- The falling member of a cement-paste tester. Datum: its lower end.
- Slides in two 12 H7 iron bores, 123 mm between outer ends, with 0.03 to 0.10 mm of play.
- Flat M5 screw tips press on it anywhere from 20 to 164 mm up, with up to 400 N, and must not mark it.
- Tools seat their shoulders on the lower end. Their shanks are 4.95 mm across and 11 long, with a groove 6.5 mm up, 3.5 mm wide, for an M3 thumb screw from the front.
- For storage it stands on the base without a tool. Its top must still fill the upper bore, which ends 268 mm up, and stay below 313 mm.
- With its means of adjustment it weighs 232.5 g, adjustable by 2 g either way after finishing.
- Wet cement, oiled guides. 2,000 a year.

Steel at 11.94 mm diameter weighs 0.88 g/mm, so length is set by mass as much as by reach. At 273 mm the rod stands 5 mm above the upper bore in storage and weighs about 228 g after drilling.

C45 bar is turned at the ends, induction hardened where the screws press, centreless ground to 11.94 mm and chromed. Some 8 µm of chrome per side leaves 0.04 to 0.06 mm of play. The ends stay soft for their holes and threads.

The lower end has a reamed 5 mm socket, 12 mm deep, so a shank never bottoms. Its mouth is chamfered 0.5 mm to clear the shank's root, and the shoulder seats flat. The M3 thread enters it from the front, 6.5 mm up.

For the adjustment, a 6.75 mm pocket, 32 mm deep, is drilled in the top and threaded M8 for a plug. It takes up to 4.2 g of steel shot. Outer ends have 1 mm lead-in chamfers.

The model, in CadQuery:

```python
"""Rod."""

from math import radians, tan
import cadquery as cq

BASE_T = 17
REAM_STOCK = 0.2
SCREW_D = 3
ROD_D, ROD_TOP, ROD_CHAMFER = 11.94, 290, 1  # ground size; its hard skin keeps the knobs from denting it
ROD_Z = BASE_T  # stowed without a tool, the rod stands on the base inside the mould
SOCKET_D, SOCKET_DEPTH, TOOL_SCREW_Z = 5, 12, 6.5
PLUG_D = 8
PLUG_PITCH = 1.25
PLUG_THREAD = 10
POCKET_DEPTH = 32
CHAMFER, EDGE = 0.5, 0.2
ROD_L = ROD_TOP - ROD_Z


def drill_point(d):
    """Length of a 118 degree drill's point."""
    return d / 2 / tan(radians(59))


def drilled(d, depth):
    """A blind hole from z = 0 down, with the drill's point."""
    return (
        cq.Workplane("XZ")
        .polyline([(0, 0), (0, -depth - drill_point(d)), (d / 2, -depth), (d / 2, 0)])
        .close()
        .revolve(360, (0, 0, 0), (0, 1, 0))
    )


rod = cq.Workplane("XY").circle(ROD_D / 2).extrude(ROD_L).edges("%CIRCLE").chamfer(ROD_CHAMFER)

rod = (
    rod.cut(drilled(SOCKET_D - REAM_STOCK, SOCKET_DEPTH + 1).rotate((0, 0, 0), (1, 0, 0), 180))
    .cut(cq.Workplane("XY").circle(SOCKET_D / 2).extrude(SOCKET_DEPTH))
    .faces("<Z")
    .edges(cq.selectors.RadiusNthSelector(0))
    .chamfer(CHAMFER)  # clears the root of a tool's shank
)
rod = rod.cut(cq.Workplane("XZ", origin=(0, 0, TOOL_SCREW_Z)).circle(SCREW_D / 2).extrude(ROD_D))

rod = (
    rod.cut(drilled(PLUG_D - PLUG_PITCH, POCKET_DEPTH).translate((0, 0, ROD_L)))
    .cut(cq.Workplane("XY", origin=(0, 0, ROD_L)).circle(PLUG_D / 2).extrude(-PLUG_THREAD))
    .faces(">Z")
    .edges(cq.selectors.RadiusNthSelector(0))
    .chamfer(EDGE)
)

result = rod
```
